Switchgear in a battery vehicle lies face up so that a fitter reaches its terminals from above. We need the support for it, 150 a year, on the front face of an upright steel rib. Measured forward from that face, a 35 mm mounting rail 388 mm long has its centre line at 54 mm, with M5 screws at the middle and 150 mm to each side. The devices are 84 mm deep, centred on the rail, and weigh under 2 kg with it; allow 100 N more from a screwdriver at their front edge. A web that moves up and down passes 106.5 mm from the rib, and cylinders stand 226 mm to each side of the middle. Indoors, dusty.

A flat plate is enough here, because the weld along the rib holds it over its whole width. I make it 392 mm wide, 2 mm longer than the rail at each end, and 100 mm deep. That covers the devices, which end at 96 mm, and stays 6.5 mm clear of the moving web.

The screwdriver decides little. At an end of the shelf only about as much width as its lever is long shares the load: 100 N at 96 mm over a section 96 x 4 mm gives about 38 MPa, and S355 yields at 355 MPa. The 4 mm thickness comes from the threads. M5 then has five turns in the plate, so the rail is screwed down from above with no nuts to hold underneath.

It is laser-cut from S355, the rib's own steel, so it welds without trouble. The two front corners are rounded to 6 mm, since hands and leads pass there. The holes are drilled and tapped in a jig, and the plate is zinc plated with the frame.

The part in build123d (millimetres):

```python
"""Rail shelf. The rib's front face lies at y = -412 and forward is -y; the underside is at z = 0."""

import math
from collections import namedtuple
from build123d import *

PLATE = 10
OUTER_RIB_Y = 407
RIB_FACE_Y = OUTER_RIB_Y + PLATE // 2
RAIL_Y = -466
RAIL_SCREWS = (-150, 0, 150)
RAIL_SHELF = (392, 100, 4)
COARSE = {3: 0.5, 4: 0.7, 5: 0.8, 6: 1, 8: 1.25, 10: 1.5, 12: 1.75}
Drilled = namedtuple("Drilled", "at along d depth pitch blind sink reamed", defaults=(0, False, 0, False))


def both(points):
    """The points and their mirror images across x = 0."""
    return [*points, *((-p[0], *p[1:]) for p in reversed(points))]


def tapped(points, d, t, top=None, pitch=0):
    return [Drilled((*p, t if top is None else top), (0, 0, -1), d, t, pitch or COARSE[d]) for p in points]


def pilot(hole):
    """The drill that goes before a tap or a reamer, and how far it runs on in a blind hole."""
    return (hole.d - 0.2, 0.5) if hole.reamed else (round(hole.d - hole.pitch + 0.001, 1), 3 * hole.pitch)


def drill(holes):
    """Cuts the holes; threads are plain, at the major diameter, and a blind one ends in its drill's point."""
    tools = []
    for h in holes:
        r = h.d / 2
        mouth = [(h.sink / 2, 0), (r, h.sink / 2 - r)] if h.sink else [(r, 0)]
        floor = [(0, h.depth)]
        if h.blind:
            core, deep = pilot(h)[0] / 2, h.depth + pilot(h)[1]
            floor = [(core, h.depth), (core, deep), (0, deep + core / math.tan(math.radians(59)))]
        tools.append(Plane(h.at, z_dir=h.along).location * Solid.revolve(section([(0, 0), *mouth, (r, h.depth), *floor]), 360, Axis.Z))
    add(tools, mode=Mode.SUBTRACT)


def section(points):
    return Face(Wire.make_polygon([(r, 0, z) for r, z in points]))


def outline(points):
    """A flat face through the points; a third number rounds that corner."""
    face = Face(Wire.make_polygon([p[:2] for p in points]))
    for x, y, r in (p for p in points if len(p) == 3):
        face = face.fillet_2d(r, [face.vertices().sort_by_distance((x, y, 0))[0]])
    return face


RAIL_BOLTS = [(x, RAIL_Y) for x in RAIL_SCREWS]
RAIL_SHELF_HOLES = tapped(RAIL_BOLTS, 5, RAIL_SHELF[2])

wide, deep, t = RAIL_SHELF
with BuildPart() as shelf:
    with BuildSketch():
        add(outline(both([(wide / 2, -RIB_FACE_Y - deep, 6), (wide / 2, -RIB_FACE_Y)])))
    extrude(amount=t)
    drill(RAIL_SHELF_HOLES)

result = shelf.part
```
